A 60 kg bench machine is bolted down at four points, two on each side. This part links the machine's side to one bench bolt.

- Joins a vertical steel skin, 2.5 mm thick, whose lower edge stands on the bench. At the two front points the skin ends 7 mm in front of the bolt's centre, and the end of a solid steel bar, 15 mm wide and 40 mm high, carries on flush with it.
- Takes an M8 bolt from above, with washer and socket spanner.
- Its underside lies on the bench, level with the skin's edge.
- Pull along the bolt: 210 N, when someone leans on the machine's top.
- Indoor use.
- 800 a year.

The bolt needs a flat tab beside the skin, so the foot is a plain piece of mild steel, laser-cut from 10 mm plate and welded on. It needs no bend, and the weld suits the steel frame.

The hole is 9 mm, for M8 with some play, and its centre is 17 mm from the skin. An M8 washer of 16 mm then leaves 9 mm to the skin for the weld and the socket. The tab is 30 mm wide with a full round end, which leaves 10.5 mm of steel round the hole and no corner to catch on.

At the weld, 210 N × 17 mm = 3,570 N mm acts on a section of 30 x 10 mm (500 mm³), or 7 MPa. Strength alone would allow thinner plate.

CAD program (build123d, mm):

```python
"""Foot."""

from math import radians, sin, tan
from build123d import *

FOOT_W = 30
FOOT_T = 10
FOOT_HOLE_X = 17
FOOT_HOLE = 9


def outline(points):
    """A face from its corners, (x, y) or (x, y, radius)."""
    spots, ends = [Vector(p[0], p[1]) for p in points], []
    for k, p in enumerate(points):
        here, radius = spots[k], p[2] if len(p) > 2 else 0
        a, b = (spots[k - 1] - here).normalized(), (spots[(k + 1) % len(spots)] - here).normalized()
        half = radians(a.get_angle(b)) / 2
        reach = radius / tan(half)
        ends.append((here + a * reach, here + (a + b).normalized() * (radius / sin(half) - radius) if radius else None, here + b * reach))
    edges = []
    for (start, middle, end), following in zip(ends, ends[1:] + ends[:1]):
        edges += [Edge.make_three_point_arc(start, middle, end)] if middle is not None else []
        edges += [Edge.make_line(end, following[0])] if (end - following[0]).length > 1e-6 else []
    face = Face(Wire(edges))
    return face if face.normal_at().Z > 0 else -face


with BuildPart() as part:
    with BuildSketch():
        add(outline([(0, -FOOT_W / 2), (FOOT_HOLE_X + FOOT_W / 2, -FOOT_W / 2, FOOT_W / 2), (FOOT_HOLE_X + FOOT_W / 2, FOOT_W / 2, FOOT_W / 2), (0, FOOT_W / 2)]))
        with Locations((FOOT_HOLE_X, 0)):
            Circle(FOOT_HOLE / 2, mode=Mode.SUBTRACT)
    extrude(amount=FOOT_T)

result = part.part
```
